A laser head hangs from a robot's tool face on two aluminium plates, 8 mm thick and 166 mm wide, that meet at a right angle; this part ties them together in the inside corner. From that corner at mid-width, the first plate has M6 through-threads 35 mm to each side and 10 mm from the second plate, and the second has M6 through-threads 58 mm to each side and 10 mm from the first. There is room for 30 x 30 mm in the corner, and no screw may stick out of the plates' far faces. The joint has to hold the angle against 74 N m, the most that the wrist's bending drive can give in a stop. Three hundred a year.

A square bar does this job almost as bought. I saw 20 x 20 mm 6061-T6 to the plates' 166 mm, and its two neighbouring faces set the right angle along the whole corner. Welding the plates would pull them out of square.

Two holes go through the bar one way, 35 mm from the middle, and two the other way at 58 mm, so the screws never cross. Each hole is counterbored 2 mm, which leaves 18 mm under the head. An M6 x 25 then enters the 8 mm plate by 7 mm. Such a screw may be 0.4 mm over its length, and its end still stays inside the plate. With counterbores 3 mm deep it would end flush with the far face, and a long one would stand out behind by those 0.4 mm, which is not allowed.

If the second plate is levered over the bar's edge, the two screws work at 10 mm: 74 / 0.010 / 2 = 3.7 kN each, about 185 N/mm² in the thread. High-strength screws tightened well above that keep the joint shut.

The part in CadQuery (millimetres):

```python
"""Bracket bar.

The origin is the centre of the robot's tool face. The plates' inside corner at mid-width is at x = 62, y = -15, z = 8:
the first plate lies against the bar's face at z = 8, and the second against its face at x = 62.
"""

import cadquery as cq

CLEARANCE = {3: 3.4, 4: 4.5, 5: 5.5, 6: 6.6, 8: 9, 10: 11, 12: 13.5, 16: 18}  # ISO 273 medium, except M16, which has 17.5 there
COUNTERBORE = {3: 6.5, 4: 8, 5: 10, 6: 11, 8: 15, 10: 18, 12: 20}

BRACKET_THICK = 8
BRACKET_FRONT = 62
BRACKET_SIDES = (-98, 68)
BAR = 20
BRACKET_MID = sum(BRACKET_SIDES) / 2
# Both patterns end 1 mm inside the plates, as a screw may be 0.4 over its length
BAR_TOP_SCREWS = ((0, -35), (0, 35))
BAR_SIDE_SCREWS = ((-58, 0), (58, 0))
d = 6
sunk = 2  # depth of the counterbore

top = cq.Plane(
    origin=(BRACKET_FRONT - BAR / 2, BRACKET_MID, BRACKET_THICK + BAR),
    xDir=(1, 0, 0),
    normal=(0, 0, 1),
)
side = cq.Plane(
    origin=(BRACKET_FRONT - BAR, BRACKET_MID, BRACKET_THICK + BAR / 2),
    xDir=(0, 1, 0),
    normal=(-1, 0, 0),
)

bar = (
    cq.Workplane("XY", origin=(BRACKET_FRONT - BAR, BRACKET_SIDES[0], BRACKET_THICK))
    .box(BAR, BRACKET_SIDES[1] - BRACKET_SIDES[0], BAR, centered=False)
    .copyWorkplane(cq.Workplane(top))
    .pushPoints(BAR_TOP_SCREWS)
    .cboreHole(CLEARANCE[d], COUNTERBORE[d], sunk)
    .copyWorkplane(cq.Workplane(side))
    .pushPoints(BAR_SIDE_SCREWS)
    .cboreHole(CLEARANCE[d], COUNTERBORE[d], sunk)
)

result = bar
```
